- Soft facing under a steel clamp beam that presses laminated glass onto a felted deck.
- The beam's underside is 80 mm wide. Pads lie in two rows, from the middle out to 1,920 mm on each side.
- Raised, the underside is 44 mm above the deck. It comes down by up to 30 mm.
- Glass is 6 to 19 mm thick, and the thickest must slide under the raised pads.
- The beam is pulled down at its ends with 3,500 N in all, so its middle bows up by nearly 3 mm against the ends. The pads must still press along the whole pane.
- Cutting oil and splinters are present.
- 80 are needed each year.

A flat pad would press at the ends and barely touch in the middle, because the beam bows by nearly 3 mm. So the pad is crowned: 14 mm thick at the beam's middle, curving to 12 mm at the outer end. That takes 2 mm of the bow, and the cellular rubber's own give takes the rest.

Cutting the profile in side view makes the crown free. A water jet follows the arc in a 20 mm sheet, and the sheet's thickness becomes the pad's width. The sheet is a closed-cell rubber that stands cutting oil, chloroprene or nitrile-PVC. Both contain chlorine and give off hydrogen chloride when burnt, so they must not go under a laser. No mould is needed for 80 a year.

At 14 mm the raised pad stays 30 mm over the deck, 11 mm clear of the thickest glass, and it still reaches the thinnest. Four pads of 1,920 x 20 mm spread the force to 0.023 MPa on a full-length pane. The flat back is glued to the beam.

The part in CadQuery (millimetres):

```python
"""Clamp pad. Cellular rubber, cut in side view. It gives about 1.6 and is crowned against the beam's bow, so it presses all along the pane.

Drawn on its side: x runs outward from the beam's middle, y is up from the beam's underside, and z is the pad's width.
"""

import cadquery as cq

CLAMP_PAD = (1920, 20, 14)
CLAMP_CROWN = 2

length, width, middle = CLAMP_PAD
pad = (
    cq.Workplane("XY")
    .moveTo(0, -middle)
    # The crown starts level at the beam's middle, so it has risen a quarter at half length.
    .threePointArc((length / 2, CLAMP_CROWN / 4 - middle), (length, CLAMP_CROWN - middle))
    .lineTo(length, 0)
    .lineTo(0, 0)
    .close()
    .extrude(width)
)

result = pad
```
